Two crank shafts raise a robot's deck. A screw pulls the front one, and a pair of rods passes the motion to the rear one, so that the deck stays level.

- Pins: 12 mm, parallel, 380 mm apart.
- Bushes: lined, 12 × 14 × 10 mm, pressed into the rod.
- Sideways room: 12.4 mm, between the crank arm's face and the pin's head.
- Height: about 30 mm free above and below the line of the pins.

The rod moves 60 mm lengthwise and rises 7 mm on the way, always parallel to itself. It pushes the rear crank. With the load at the rear of the deck that takes 2.7 kN; assume that one rod may have to carry it alone. If an end switch fails, it may reach 7 kN for a moment. The centre distance must match within each pair, or the deck twists. 400 a year, for dry and dusty halls.

This is a strut, so buckling comes first. A straight flat bar 28 × 12 mm with round ends has its weak axis across the 12 mm. Pinned over 380 mm it holds π² × 210,000 × 4,032 / 380² = 58 kN, eight times the worst load.

The 12 mm thickness fills the room and leaves 0.4 mm of side play. At the eyes, 28 mm of width less the 14 mm bore leaves 168 mm², or 42 MPa at 7 kN. In normal lifting the bush sees 2,700 / (12 × 10) = 23 MPa.

Strength would allow a lighter bar, but the width leaves 7 mm of metal round each pressed bush. The blank is laser-cut from S355 plate. Both eyes are then reamed in one set-up, which keeps the centre distance equal from rod to rod. A lead-in on one face starts the bushes straight.

The part in build123d (millimetres):

```python
"""Tie rod."""

from build123d import *

BODY_L = 840
SHAFT_YS = (-180, 200)
TIE_T = 12
BUSH_D = 14
LEAD_IN = 0.5
SIDES = (1, -1)


def holes(spots, d, plane=Plane.XY, depth=None):
    """Feature: holes into the plane's back, or right through."""
    with BuildSketch(plane) as circles:
        with Locations(*spots):
            Circle(d / 2)
    extrude(circles.sketch, amount=-depth if depth else BODY_L, both=not depth, mode=Mode.SUBTRACT)


def seats(spots, d, plane, depth=None):
    """Feature: fitted holes with a lead-in at that plane."""
    holes(spots, d, plane, depth)
    with Locations(*[plane.location * Pos(x, y, -LEAD_IN) for x, y in spots]):
        Cone(d / 2 - LEAD_IN, d / 2 + LEAD_IN, 2 * LEAD_IN, mode=Mode.SUBTRACT)


length = SHAFT_YS[1] - SHAFT_YS[0]
with BuildPart() as part:
    with BuildSketch():
        SlotCenterToCenter(length, 28)
    extrude(amount=TIE_T)
    seats([(s * length / 2, 0) for s in SIDES], BUSH_D, Plane.XY.offset(TIE_T))

result = part.part
```
